- A gas spring balances the tilting wheel-and-screen mount of a simulator. It pushes on a lever, and this piece carries that lever between the mount's two side cheeks.
- Cheeks: 3 mm steel, parallel, inner faces 199.9 mm apart.
- Lever: an 8 mm steel plate, square to the piece, centred 40 mm left of the middle.
- Load through the lever: up to 1,440 N across the piece, and up to 68 N m of twist. Both are steady and change only as the tilt is reset.
- Room: 40 mm across, but 29 mm in the last 5 mm at each end, as the cheeks fold inward from 14.5 mm below the piece's axis.
- It is never taken apart. Indoors; 60 a year.

Nothing here needs to come apart, so I saw a length of round S235 bar and weld it between the cheeks, with the lever welded on it. Round bar suits the twist and lets the lever be set to its angle before welding.

I choose 20 mm. The lever stands 60 mm from the left cheek and 140 mm from the right. With free ends, 1,440 N then bends the bar with 1,440 × 60 × 140 / 200 = 60 N m, or 77 MPa. The shorter side takes 70% of the twist, 48 N m, which is 30 MPa in shear. Together that is well under half of the steel's yield.

The length is the gap between the cheeks, 199.9 mm, with square ends, so that the bar also sets their distance during welding.

The model, in CadQuery:

```python
"""Stay bar. It is welded between the cheeks, and carries the lever. Its origin is the centre of its left end, and z runs along it to the right."""

import cadquery as cq

SHEET = 3.04
CHEEK_X = 103
STAY_BAR_D = 20

STAY_BAR_L = 2 * (CHEEK_X - SHEET)

result = cq.Workplane("XY").circle(STAY_BAR_D / 2).extrude(STAY_BAR_L)
```
